This is the frame of one handle of folding pliers; each tool has two, so 400,000 a year. Datum: the jaw pivot, x toward the free end, y outward.

- Barrels of 3.9 mm at (0, 0) and (60.5, -3). The packs on them are 9.6 mm wide. Jaw and implements swing out toward -y.
- The jaw's 5 mm thick tang turns 162° from folded to working. At 4 mm from the pivot it has a ramp when folded and a flat when working, a 4.47 mm round between, and at the working end a shoulder up to 5.5 mm from the pivot. There the flat's normal leans 9.5° from y toward -x, and the shoulder lies 0.55 mm past its foot.
- The frame must press on that rim with about 25 N and stop against the shoulder. Load: 150 N, 65 mm from the pivot.
- A leaf spring, 8.5 x 1.2 mm, hooks on a 3.5 mm pin at (13.35, 2.84) and pushes outward at x = 39.5.
- Moulding stubs on the side covers need 2.5 mm clearance at (43, -3.5) and (56.2, 0.8).
- Rain and sweat.

Walls, spring and stop can all come from one strip: 1.2 mm 420 stainless, pierced and bent in a progressive die, hardened to 48 HRC and polished.

The section is a U, 9.6 mm inside, with 1.8 mm inner bends. The floor joins the walls only from x = 19.5 to 39.5. Toward the jaw it runs on as a tongue 6 mm wide, which leans 10.55° when free, so that it presses on the tang's flat. The tongue is the stop: 150 x 65 / 4.6 = 2.1 kN along it, about 290 MPa. It runs straight, so that this thrust doesn't bend it.

The tang lifts it 0.47 mm at each swing. Over 18 mm that adds about 520 MPa to some 310 MPa of preload, so the slots beside it end in full rounds.

The preload comes from the tongue's free shape. Bent to the flat's own 9.5°, it would only touch and press with 0 N, not 25. It must start 25 x 18³ / (3 x 200,000 x 0.864) = 0.28 mm lower where the flat's edge bears on it. That is 15.3 mm from its bend, so it is bent 1.05° further.

At x = 39.5 the leaf's edges bear in the bends, which centre it. Notches 1.5 mm wide end the bends there. Each wall has five holes: two for pivots, one for the pin and two for the stubs.

The model, in FreeCAD:

```python
"""Channel."""

import FreeCAD as App
import Part
from FreeCAD import Vector
from math import cos, radians, sin, tan

END_PIVOT = (60.5, -3)
PIVOTS = [(0, 0), END_PIVOT]
HOLE = 4
SHEET, INSIDE, BACK = 1.2, 9.6, 8
BEND_R = 1.5 * SHEET
FLOOR_FROM, FLOOR_TO, FLOOR_W = 16.7, 39.5, INSIDE - 2 * BEND_R
WALL_TOP = BACK - SHEET - BEND_R
ROOT_R, ROOT_L, RELIEF = 1.8, 2.8, 1.5  # the slots beside the tongue end in a full round; a notch ends each bend at the back
TONGUE_TIP, RAMP = -0.5, 9.5  # cut free of the walls, the tongue runs straight across the scallop to bear the stop's thrust
FREE_RAMP = RAMP + 1.05  # free, the tongue stands 0.28 lower where the flat's edge bears on it, and so presses with 25 N
LEAF_T = 1.2
LEAF_W = 8.5
PIN_X = 13.3
PIN_HOLE = 3.6
LEAF_RISE = 1
NOSE = [(-4, 4.9), (-5.1, 3.7), (-6, 1.7), (-6.7, -1.5), (-6.2, -3.8), (-4.9, -5.4), (-3, -6.5), (0, -7.1), (4.7, -7.4)]
OVAL = [(8, -5.6), (12.5, -4.8), (17, -5.7), (20, -7.3)]
GAP = [(23, -6.4), (28, -6), (36, -6.5), (45, -7.9), (53, -9.25)]
TOE = (58, -8.8)
TAIL = [(61, -8.2), (64, -6.7), (66, -4.8), (66.9, -2), (66, 1), (64, 2.9), (61, 4.4), (56, 5.9), (50, 7.2), (45, 7.85), (FLOOR_TO, BACK)]
HORN, HEEL = (15.3, BACK), (-2.4, 5.3)
SCALLOP = [(12.5, 6.5), (9, 5.2), (5, 4.7), (1, 4.8), HEEL]
PAD_ENDS = [((44, 4.1), 1.4, 90, 180), ((56.2, 0.8), 2.35, -130, 205)]  # centre, radius, start, sweep
GATES, GATE_HOLE = [(43, -3.5), PAD_ENDS[1][0]], 2.5  # the moulding stubs of the side covers stand free in these holes of the wall
TANG_FLAT = 4


def turned(x, y, angle):
    a = radians(angle)
    return Vector(x * cos(a) - y * sin(a), x * sin(a) + y * cos(a), 0)


SEAT = Vector(FLOOR_TO, WALL_TOP + (BEND_R**2 - (LEAF_W - FLOOR_W) ** 2 / 4) ** 0.5 - LEAF_T / 2, 0)  # the leaf's edges bear in the channel's bends, which centre it
EYE_R = (PIN_HOLE + LEAF_T) / 2
PIN = SEAT + turned(PIN_X - FLOOR_TO, -EYE_R, LEAF_RISE)


def lines(*points):
    return Part.makePolygon([Vector(x, y, 0) for x, y in points])


def spline(points):
    curve = Part.BSplineCurve()
    curve.interpolate([Vector(x, y, 0) for x, y in points])
    return curve.toShape()


def arc(start, middle, end):
    return Part.Arc(start, middle, end).toShape()


def prism(parts, direction):
    return Part.Face(Part.Wire(parts)).extrude(direction)


def channel_wall():
    up = Vector(0, 0, SHEET)
    wall = prism(
        [
            spline([HEEL] + NOSE),
            spline([NOSE[-1]] + OVAL),
            spline([OVAL[-1]] + GAP),
            lines(GAP[-1], TOE),
            spline([TOE] + TAIL),
            lines(TAIL[-1], HORN),
            spline([HORN] + SCALLOP),
        ],
        up,
    )
    # the bend, and room for the punch beside the tongue
    root = Vector(FLOOR_FROM, WALL_TOP + ROOT_R, 0)
    bend_room = prism(
        [
            lines((FLOOR_TO, WALL_TOP), (FLOOR_FROM, WALL_TOP)),
            arc(root + Vector(0, -ROOT_R, 0), root + turned(0, -ROOT_R, -45), root + Vector(-ROOT_R, 0, 0)),
            lines(
                (FLOOR_FROM - ROOT_R, WALL_TOP + ROOT_R),
                (0, WALL_TOP + ROOT_R),
                (0, 2 * BACK),
                (FLOOR_TO, 2 * BACK),
                (FLOOR_TO, WALL_TOP),
            ),
        ],
        up,
    )
    notch_y = WALL_TOP - RELIEF / 2
    notch = prism(
        [
            arc(
                Vector(FLOOR_TO, notch_y, 0),
                Vector(FLOOR_TO + RELIEF / 2, WALL_TOP - RELIEF, 0),
                Vector(FLOOR_TO + RELIEF, notch_y, 0),
            ),
            lines(
                (FLOOR_TO + RELIEF, notch_y),
                (FLOOR_TO + RELIEF, 2 * BACK),
                (FLOOR_TO, 2 * BACK),
                (FLOOR_TO, notch_y),
            ),
        ],
        up,
    )
    wall = wall.cut(bend_room).cut(notch)

    holes = [(x, y, HOLE) for x, y in PIVOTS]
    holes += [(PIN.x, PIN.y, PIN_HOLE)]
    holes += [(x, y, GATE_HOLE) for x, y in GATES]
    for x, y, diameter in holes:
        wall = wall.cut(Part.makeCylinder(diameter / 2, SHEET, Vector(x, y, 0)))
    return wall


wall = channel_wall()


def section(y, z):
    return Vector(FLOOR_FROM, y, z)


outer, inner = (BEND_R + SHEET) * sin(radians(45)), BEND_R * sin(radians(45))
channel = prism(
    [
        arc(
            section(WALL_TOP, INSIDE / 2 + SHEET),
            section(WALL_TOP + outer, FLOOR_W / 2 + outer),
            section(BACK, FLOOR_W / 2),
        ),
        Part.makeLine(section(BACK, FLOOR_W / 2), section(BACK, -FLOOR_W / 2)),
        arc(
            section(BACK, -FLOOR_W / 2),
            section(WALL_TOP + outer, -FLOOR_W / 2 - outer),
            section(WALL_TOP, -INSIDE / 2 - SHEET),
        ),
        Part.makeLine(section(WALL_TOP, -INSIDE / 2 - SHEET), section(WALL_TOP, -INSIDE / 2)),
        arc(
            section(WALL_TOP, -INSIDE / 2),
            section(WALL_TOP + inner, -FLOOR_W / 2 - inner),
            section(BACK - SHEET, -FLOOR_W / 2),
        ),
        Part.makeLine(section(BACK - SHEET, -FLOOR_W / 2), section(BACK - SHEET, FLOOR_W / 2)),
        arc(
            section(BACK - SHEET, FLOOR_W / 2),
            section(WALL_TOP + inner, FLOOR_W / 2 + inner),
            section(WALL_TOP, INSIDE / 2),
        ),
        Part.makeLine(section(WALL_TOP, INSIDE / 2), section(WALL_TOP, INSIDE / 2 + SHEET)),
    ],
    Vector(FLOOR_TO - FLOOR_FROM, 0, 0),
)

for side in (1, -1):  # the slot's round end, wrapped round the bend
    near, far = BEND_R / 2, BEND_R + 2 * SHEET
    centre = section(WALL_TOP, side * FLOOR_W / 2)
    outward = Vector(0, 1, side).normalize()
    along = Vector(ROOT_L, 0, 0)
    across = Vector(0, side, -1).normalize() * 1.03
    near_centre, far_centre = centre + outward * near, centre + outward * far
    # the major axis lies along the slot at the near end, across it at the far end
    near_end = Part.Ellipse(near_centre + along, near_centre + across * near, near_centre)
    far_end = Part.Ellipse(far_centre + across * far, far_centre - along, far_centre)
    root = Part.makeLoft([Part.Wire([near_end.toShape()]), Part.Wire([far_end.toShape()])], True, True)
    channel = channel.cut(root)

# the tongue bends down from the floor about this centre
FLOOR_Y, TONGUE_Y = BACK - SHEET / 2, TANG_FLAT + SHEET / 2
corner = Vector((FLOOR_Y * cos(radians(RAMP)) - TONGUE_Y) / sin(radians(RAMP)), FLOOR_Y, 0)
length = (corner - turned(TONGUE_TIP, TONGUE_Y, RAMP)).Length  # pressed up onto the flat, the tongue ends at TONGUE_TIP
bend = Vector(corner.x + (BEND_R + SHEET / 2) * tan(radians(FREE_RAMP / 2)), WALL_TOP, 0)
bend_top = bend + turned(0, BEND_R + SHEET, FREE_RAMP)
bend_under = bend + turned(0, BEND_R, FREE_RAMP)
tip_top = corner + turned(-length, SHEET / 2, FREE_RAMP)
tip_under = corner + turned(-length, -SHEET / 2, FREE_RAMP)
tongue = prism(
    [
        lines((FLOOR_TO, BACK), (bend.x, BACK)),
        arc(Vector(bend.x, BACK, 0), bend + turned(0, BEND_R + SHEET, FREE_RAMP / 2), bend_top),
        Part.makePolygon([bend_top, tip_top, tip_under, bend_under]),
        arc(bend_under, bend + turned(0, BEND_R, FREE_RAMP / 2), Vector(bend.x, BACK - SHEET, 0)),
        lines((bend.x, BACK - SHEET), (FLOOR_TO, BACK - SHEET), (FLOOR_TO, BACK)),
    ],
    Vector(0, 0, FLOOR_W),
).translated(Vector(0, 0, -FLOOR_W / 2))

channel = channel.fuse(wall.translated(Vector(0, 0, INSIDE / 2)))
channel = channel.fuse(wall.translated(Vector(0, 0, -INSIDE / 2 - SHEET))).removeSplitter()

result = channel.fuse(tongue).removeSplitter()
Part.show(result)
```
